Each foot of a 13 g toy robot slides to and fro by 2 mm, up to ten times a second, without leaving the table. It has to slip easily forward and hold when it pushes backward. Design the insert that makes this difference; 600,000 a year.

It goes into a slot from the foot's inner side, which is closed at the far end and has 5.4 mm of length. In section the slot has a chamber, 1.2 mm long and 0.95 high, whose floor is 2.6 mm above the table. Below it a neck, 0.73 mm long, opens downward, beginning 0.22 mm behind the chamber's front wall: the front wall slants down and backward at 65° to the table, the rear wall at 52°. These sizes are those at the closed end; from there each wall opens by 0.5° toward the foot's inner side. The foot's underside is 0.3 mm above the table, on hard skids that should go on carrying the weight, 0.064 N a foot.

Tables are smooth and indoors. Fit it without glue.

A slanted fin does it. Dragged forward it trails; pushed backward it tries to stand up, and wedges. Straight, at 65°, it would lock wherever its friction on the table exceeds 1/tan 65° = 0.47. But the table bends it up a little, so that it touches 1.44 mm behind its root and 2.6 mm below it, and the limit is 1.44/2.6 = 0.55. That calls for a soft, grippy rubber: silicone of 40 Shore A, moulded.

The fin is 0.5 mm thick and 3.6 wide, and lies along the slot's front wall, which backs it when it pushes. Free, its tip reaches 0.15 mm below the table, so it always touches. With a modulus of about 1.5 MPa and 2.8 mm of free length, bending it up takes roughly 7 mN, a tenth of the foot's load, and the skids still carry the rest.

The head is 1.3 × 1 mm, a little larger than its chamber, so it holds by squeeze alone. In length the squeeze is 0.1 mm at the closed end and, with the slot's draft, 0.04 mm at the head's other end; in height it falls from 0.05 mm to nothing. The mean in length, 0.07 mm, still presses about 0.2 N on the front and rear walls, three times the foot's load. Its upper corners are rounded by 0.2 mm to help it in.

The model, in FreeCAD:

```python
"""Sole."""

from math import radians, tan

import FreeCAD as App
import Part
from FreeCAD import Vector

SOLE_W = 3.6
SOLE_HEAD = (1.3, 1)
SOLE_HEAD_R = 0.2
FIN_ROOT, FIN_T, FIN_SLANT = (3.9, 2.6), 0.5, 65  # y and z; bent up by the table, it wedges where the friction is over 0.55
FIN_BITE = 0.15  # the table bends it up by this
HIP_Y = 7.2
IDLER_Y = 0.8

SOLE_Y = (IDLER_Y + HIP_Y) / 2  # middle of the slot's chamber


def sole_head():
    width, height = SOLE_HEAD
    head = Part.makeBox(SOLE_W, width, height, Vector(-SOLE_W / 2, SOLE_Y - width / 2, FIN_ROOT[1]))
    top = FIN_ROOT[1] + height
    edges = [e for e in head.Edges if abs(e.CenterOfMass.x) < 1e-6 and abs(e.CenterOfMass.z - top) < 1e-6]
    return head.makeFillet(SOLE_HEAD_R, edges)


def down_slant(y, angle, z):
    """Where a line that falls backward from y, at the height of the fin's root, reaches z."""
    return y + (FIN_ROOT[1] - z) / tan(radians(angle)), z


def make_sole():
    """A fin of 40 Shore A on a head that is pressed into the foot; drawn free. z = 0 is the table, +y is backward, and x = 0 is the middle of its width."""
    root = Vector(-SOLE_W / 2, *FIN_ROOT)
    tip = Vector(-SOLE_W / 2, *down_slant(FIN_ROOT[0], FIN_SLANT, FIN_T / 2 - FIN_BITE))
    along = (tip - root).normalize() * (FIN_T / 2)
    side = Vector(1, 0, 0).cross(along)
    section = Part.Wire([
        Part.LineSegment(root + side, tip + side).toShape(),
        Part.Arc(tip + side, tip + along, tip - side).toShape(),
        Part.LineSegment(tip - side, root - side).toShape(),
        Part.Arc(root - side, root - along, root + side).toShape(),
    ])
    fin = Part.Face(section).extrude(Vector(SOLE_W, 0, 0))
    return sole_head().fuse(fin).removeSplitter()


result = make_sole()
Part.show(result)
```
